- Holds the air filter's mesh under a bench chiller. Users pull it out to the right without tools and rinse it monthly.
- Datum: centre of the base's air openings, and the base's underside. The openings span 136 mm from left to right and 162 mm from front to back.
- Two rails guide it. Their upright faces are 92 mm in front and behind; their ledges lie 7 mm below the base and reach in to 83.5 mm.
- A steel stop has its face 96 mm left. A magnet on the frame, 4 mm across and 2 mm thick, holds to it.
- Mesh: 170 x 176 mm, 0.4 mm thick.
- The cover's outer face is 112.5 mm right, and nothing may stick out of it. Its opening is 189 mm wide and lets a hand in from below.
- 2,000 a year.

Monthly rinsing decides the material: 1 mm stainless 304, cut by laser, deburred on both faces, bent and passivated. Without the deburring, the slot and the walls could cut a user's fingers.

The frame is a shallow tray of 178 x 182 x 6 mm. That leaves 1 mm to each rail and 1 mm to the base. The turned-up walls stiffen the thin sheet, and the corners stay open so that it bends without a press tool.

The opening of 152 x 162 mm uncovers all the base's air openings. Round it the mesh has a seat 9 mm wide at the ends and 7 mm at the sides. Above its bend, the left wall has 4 mm of flat height, just enough for the magnet.

At the right a gap in the wall lets a 40 mm wide tab run out flat. It ends 15 mm inside the cover's outer face, so nobody catches on it. A fingertip pulls it by a slot of 13 x 28 mm.

The model, in FreeCAD:

```python
"""Filter frame.

X runs to the right, Y to the back. The origin is the middle of the tray's underside:
5 mm left of the centre of the base's air openings and 7 mm below the base's underside.
"""

import FreeCAD as App
import Part
from FreeCAD import Vector

THIN = 1
FILTER_L = 178
FILTER_W = 182
FILTER_H = 6
FILTER_TAB = (14, 40)
FINGER_SLOT = (13, 28)


def block(length, width, z, radius):
    """Block along X from z up to the frame's height, its two long bottom edges rounded."""
    box = Part.makeBox(length, width, FILTER_H - z, Vector(-length / 2, -width / 2, z))
    edges = [e for e in box.Edges
             if abs(e.CenterOfMass.z - z) < 0.01 and abs(e.CenterOfMass.y) > width / 2 - 0.01]
    return box.makeFillet(radius, edges)


def folded(length, width, t):
    """Sheet of thickness t along X, bent up square at both sides, width over the outside."""
    return block(length, width, 0, 2 * t).cut(block(length, width - 2 * t, t, t))


def rounded_plate(length, width, radius, centre=0):
    """Plate of the sheet's thickness with rounded corners, centred at x = centre."""
    plate = Part.makeBox(length, width, THIN, Vector(centre - length / 2, -width / 2, 0))
    return plate.makeFillet(radius, [e for e in plate.Edges if e.BoundBox.ZLength > THIN / 2])


x, y, corner = (FILTER_L - THIN) / 2, (FILTER_W - THIN) / 2, 2.5
reach, tab = FILTER_TAB

frame = folded(2 * (x - corner), FILTER_W, THIN)
ends = folded(2 * (y - corner), FILTER_L, THIN).rotated(Vector(0, 0, 0), Vector(0, 0, 1), 90)
frame = frame.fuse(ends).removeSplitter()

frame = frame.cut(Part.makeBox(2 * corner, tab + 3, FILTER_H, Vector(x - corner, -(tab + 3) / 2, 0)))
frame = frame.fuse(rounded_plate(2 * reach, tab, 5, x)).removeSplitter()  # to pull it out by

frame = frame.cut(rounded_plate(FILTER_L - 26, FILTER_W - 20, 5))
frame = frame.cut(rounded_plate(*FINGER_SLOT, 4, x + reach - 3.5 - FINGER_SLOT[0] / 2))

result = frame.removeSplitter()
Part.show(result)
```
